- Holds a controller board inside the sealed body of an underwater robot, within reach of a hatch above.
- Datum: inner edge of a ledge, at the board's mid-length. Outboard is over the ledge, inboard over an open well.
- Board: 156 × 80 mm, its centre 4 mm outboard. Six M3 fixings at −74, 0 and 74 mm along, 40 outboard and 32 inboard. Spacers for them press into 4.2 mm holes and hold the board 8 mm above the ledge.
- Ledge: four M4 threads at ±50 along, 14 and 38 outboard.
- Hatch: from −162 to 86 along, and to 48 outboard. The mount should come out straight up.
- Pushing in a plug: up to 50 N anywhere on the board.
- Dry, with possible oil drips.
- 50 a year.

The board lies partly over the well, so it needs a carrier that is fixed on one side only. A flat plate, 164 × 86 mm, supports all of it and stays inside the hatch outline by 4 mm at one end and 1 mm outboard. It lifts straight out.

It is laser cut from 2 mm aluminium 5052-H32. The plate overhangs the ledge by 39 mm. A plug pushed in at a corner gives 50 × 39 = 1,950 N mm. Only about 40 mm of the plate's length carries that, with a section modulus of 40 × 2² / 6 = 27 mm³. The stress is about 73 MPa, against a yield of at least 130 MPa; the corner gives by about 0.7 mm and springs back. Thicker plate would add nothing useful.

Six 4.2 mm holes take the press-in spacers, which leave 6 mm between tray and board. The four fixing screws have 4.5 mm holes over the ledge; low heads fit under the board. Corners are rounded to 4 mm.

CAD program (FreeCAD, mm):

```python
"""Tray. The origin lies on the ledge under the board's centre, 4 mm outboard of the ledge's inner edge; y points inboard."""

import FreeCAD as App
import Part
from FreeCAD import Vector

CLEAR = {3: 3.4, 4: 4.5, 5: 5.5, 6: 6.6, 8: 9, 10: 11, 12: 13.5, 16: 17.5}  # ISO 273 medium
TRAY_L, TRAY_W, TRAY_T = 164, 86, 2
TRAY_BOLTS = [(x, y) for x in (-50, 50) for y in (-34, -10)]
BOARD_BOLTS = (74, 72)
STANDOFF_HOLE = 4.2
BOARD_HOLES = [(i * BOARD_BOLTS[0], j * BOARD_BOLTS[1] / 2) for i in (-1, 0, 1) for j in (-1, 1)]


def holes(points, d):
    return [Part.makeCylinder(d / 2, TRAY_T + 2, Vector(x, y, -1)) for x, y in points]


tray = Part.makeBox(TRAY_L, TRAY_W, TRAY_T, Vector(-TRAY_L / 2, -TRAY_W / 2, 0))
corners = [e for e in tray.Edges if e.BoundBox.ZLength > TRAY_T / 2]
tray = tray.makeFillet(4, corners)
tray = tray.cut(holes(TRAY_BOLTS, CLEAR[4]) + holes(BOARD_HOLES, STANDOFF_HOLE))

result = tray
Part.show(result)
```
